This is the front half of the skirt that hides the wheels of an indoor robot.

Datum: floor, middle of the base; y rearward.

- The outside continues the rear half: half an oval, 235 mm half width and 270 mm half length at z = 0, 233 and 268 mm at z = 83, and 226 and 261 mm at z = 166.
- The rear half starts at y = 0.4. Its rebate lies 1.45 mm under the skin and ends at y = 3.
- The shell above starts at z = 138.4. Keep at least 20 mm off the floor.
- A steel plate, underside at z = 63, has M4 threads at (±52, -240) and (±160, -168).
- Three sensors with 6 mm lenses look forward at z = 58, x = 0 and ±103.
- Casters sweep 44 mm round (±90, -172).
- The drive tyres, 165 mm in diameter, turn about y = -23, z = 82.5 and reach out to x = ±207.5.
- Shoes and trolleys knock it; take 50 N. It must pull off forward for service.
- Yearly need: 800.

A curved, visible shell with fixing lugs and openings suits an ABS moulding drawn forward, with a 3 mm wall against knocks. It runs from z = 28 to 138, which leaves a 0.4 mm gap under the shell above.

Four ribbed lugs reach under the plate. Each has a 4.8 mm slot open to the rear, so with the screws slackened the skirt pulls off forward. Only two narrow rails beside the slot touch the plate, which gives each screw a defined seat on a large moulding.

Three rounded eyes, about 10 x 8 mm, lie ahead of the sensors. They open along the mould's draw and need no side cores. Eyes 5 mm high would shade about 0.6 mm of each 6 mm lens at top and bottom; at 8 mm they leave about 0.9 mm clear there, after their draft.

At each side seam a tongue 1.2 mm thick runs 2.5 mm past the middle plane into the rear half's rebate. It has 0.15 mm of play under the skin and 0.5 mm at its end. It keeps the front skin from standing out past the rear one and closes the view through the gap. The rebate is open to the inside, so the tongue does not stop the front half from being pushed in.

Near the side seams the skirt's wall alone does not take the 50 N. The last screw is 168 mm ahead, and a wall 110 mm high and 3 mm thick (I = 248 mm4, E about 2200 MPa) would bend 50 x 168^3 / (3 x 2200 x 248) = 145 mm. The tyre turns about 22 mm behind it there, so some 8 N push the wall onto it. Farther forward, at y = -99, the tyre's front edge comes within about 6 mm of the wall, and 50 N there bend it 50 x 69^3 / (3 x 2200 x 248) = 10 mm. The frame's designer is therefore asked for two stops on each side before the skirt is made; until the frame has them, the 50 N are not met there. One is an arm of 4 mm steel, 20 mm high, screwed to the plate behind the wheel and reaching forward to y = -8, 2 mm inside the skirt. Over its free 75 mm it gives about 0.3 mm at 50 N. It must be unscrewed before the wheel is pulled out sideways. The other is the plate's own edge just ahead of the wheel, from y = -115 to -125: it lies about 6 mm inside the skirt and must be widened to 2 mm. Between these stops, 50 N at y = -99 bend the wall less than 1 mm beyond the 2 mm gap, which keeps it off the tyre.

The model, in build123d:

```python
"""Skirt front."""

import math
from functools import cache
from build123d import *

SIDES = (-1, 1)
FRONT, REAR = -1, 1
FAR = 2000


def both(*points):
    """The points and their mirror images across the middle plane."""
    return [(s * p[0], *p[1:]) for p in points for s in SIDES]


WALL = 3
WIDE_SEAM = 0.4
DRAFT = 0.6
TONGUE, TONGUE_FACES, LAP_PLAY, LAP_END_PLAY = 2.5, (1.6, 2.8), 0.15, 0.5  # a front half's tongue: how far it passes the seam, how deep it lies under the skin
SKIRT_LAP = (33, 133)
RIB = 1.6
SKIRT = [(0, 235, 270), (83, 233, 268), (166, 226, 261)]  # height, half width, half length
SKIRT_Z, SKIRT_TOP = 28, 138
SKIRT_RIMS, RIM_BEVEL, GATE_LAND = [(SKIRT_Z, 1, 234), (SKIRT_TOP, -1, 228)], 0.2, 12  # height, way in, half width
SKIRT_LUGS = {FRONT: both((52, -240), (160, -168)), REAR: both((80, 230), (180, 140))}
LUG_W, LUG_T, LUG_NOSE, LUG_SLOT, LUG_RAIL_W, LUG_RAIL_H = 20, 3, 8, 4.8, 2, 0.9
EYE_W, EYE_H, EYE_Z = 10, 8, 58  # high enough to clear a 6 mm lens
EYES = [(-103, -229), (0, -255), (103, -229)]  # x of each eye, and the face of the sensor behind it
PLATE_T = 5
LOWER_Z = 63
FLOOR = LOWER_Z + PLATE_T
BLOCK_W = 120
BLOCK_H = 30
BLOCK_Y = 245


def upright(y):
    """The sketch plane across the robot at y: x across, z up; it extrudes forward."""
    return Plane.XZ.offset(-y)


def oval(z, half_width, half_length):
    return Wire(Edge.make_ellipse(half_length, half_width, Plane((0, 0, z), x_dir=(0, 1, 0))))


def over(place, height=0, thick=FAR):
    """All that lies above the x-y plane of a place, from a height on."""
    return place * Solid.make_box(FAR, FAR, thick, Plane((-FAR / 2, -FAR / 2, height)))


def under(place, height=0):
    return over(place, height - FAR)


def lap(side, span, rows):
    """Along both side seams: a front half's tongue, or the rebate that a rear half has for it. rows: height, half width, seam, and how much the wall's lean widens it."""
    if side == FRONT:
        (outer, inner), start, end, spare = TONGUE_FACES, -1, TONGUE, 0
    else:
        outer, inner, start, end, spare = TONGUE_FACES[0] - LAP_PLAY, WALL + 1, -1, TONGUE + LAP_END_PLAY, LAP_END_PLAY
    corners = [(outer, start), (inner, start), (inner, end), (outer, end)]
    with BuildPart() as strips:
        for s in SIDES:
            add(Solid.make_loft([Wire.make_polygon([(s * (half - deep * wider), seam + y, z) for deep, y in corners]) for z, half, seam, wider in rows]))
        add(over(Location(), span[0] - spare, span[1] - span[0] + 2 * spare), mode=Mode.INTERSECT)
    return strips.part


@cache
def skirt_lap(side):
    return lap(side, SKIRT_LAP, [(z, half, 0, 1) for z, half, _ in SKIRT])


GROUND = Location()


def skirt_oval(side, z, half_width, half_length):
    """Its middle lies past the seam, so that the half on that side has draft up to there."""
    return Pos(0, -side) * oval(z, half_width, half_length + 1)


def skirt_body(side, wall=0):
    return Solid.make_loft([skirt_oval(side, z, a - wall, b - wall) for z, a, b in SKIRT])


def skirt_bevels(side):
    """They give both rims their draft, and leave a flat land for the gate."""
    longer = SKIRT[0][2] - SKIRT[0][1]
    with BuildPart() as bevels:
        for z, way, a in SKIRT_RIMS:
            add(Solid.make_loft([skirt_oval(side, z + way * inset * RIM_BEVEL, a - inset, a + longer - inset) for inset in (-2, 2 * WALL)]))
        Box(GATE_LAND, FAR, SKIRT_TOP, mode=Mode.SUBTRACT)
    return bevels.part


def skirt_lug(side, x, y):
    """A ribbed tongue with an open slot between two rails. The front ones lie under the lower plate, the rear ones on it."""
    seat = FLOOR if side == REAR else LOWER_Z
    with BuildPart() as lug:
        for run, rib in ((-LUG_NOSE, 0.5), (52, 15)):
            grow = (run + LUG_NOSE) * math.tan(math.radians(DRAFT))
            half, t, web = LUG_W / 2 + grow, LUG_T + grow, LUG_W / 2 - RIB + 0.5 - grow
            sole, rail = LUG_RAIL_H - grow, LUG_SLOT / 2 + 0.5
            corners = [(rail, sole), (rail, 0), (rail + LUG_RAIL_W, 0), (rail + LUG_RAIL_W, sole), (half, sole), (half, t + rib), (web, t + rib), (web, t)]
            with BuildSketch(upright(y + side * run)):
                Polygon(*[(x + u, seat + side * v) for u, v in corners + [(-u, v) for u, v in corners[::-1]]][::side], align=None)
        loft(ruled=True)
        with BuildSketch(Plane.XY.offset(seat)):
            with Locations(Pos(x, y) * Rot(0, 0, 90 - 90 * side)):
                Polygon(*both((LUG_SLOT / 2, 3))[::-1], *both((LUG_SLOT / 2 + 0.3, -LUG_NOSE - 1)), align=None)
        extrude(amount=2 * LUG_T, both=True, mode=Mode.SUBTRACT)
    return lug.part


@cache
def skirt_outside(side):
    """One half, with some length to spare at both ends."""
    with BuildPart() as half:
        add(skirt_body(side))
        split(bisect_by=upright(side * WIDE_SEAM), keep=Keep.TOP if side == FRONT else Keep.BOTTOM)
        add([under(Pos(0, 0, 3) * Rot(2 * side, 0, 0)), over(Pos(0, 0, SKIRT_TOP + 20) * Rot(-2 * side, 0, 0))], mode=Mode.SUBTRACT)
    return half.part


@cache
def skirt_inside(side):
    with BuildPart() as room:
        add(skirt_body(side, WALL))
        add([skirt_lug(side, x, y) for x, y in SKIRT_LUGS[side]], mode=Mode.SUBTRACT)
        if side == FRONT:  # the range sensors' eyes
            for x, y in EYES:
                with BuildSketch(upright(y - 3)):
                    with Locations((x, EYE_Z)):
                        SlotOverall(EYE_W, EYE_H)
            extrude(amount=30, taper=DRAFT)
        else:  # for the charging block
            with BuildSketch(upright(BLOCK_Y + 5)):
                with Locations((0, FLOOR + BLOCK_H / 2)):
                    RectangleRounded(BLOCK_W + 3, BLOCK_H + 3, 2)
            extrude(amount=-30, taper=1)
            add(skirt_lap(REAR))
        add([under(GROUND, SKIRT_Z), over(GROUND, SKIRT_TOP), skirt_bevels(side)])
    return room.part


with BuildPart() as skirt:
    add(skirt_outside(FRONT))
    add(skirt_inside(FRONT), mode=Mode.SUBTRACT)
    add(skirt_lap(FRONT))

result = skirt.part
```
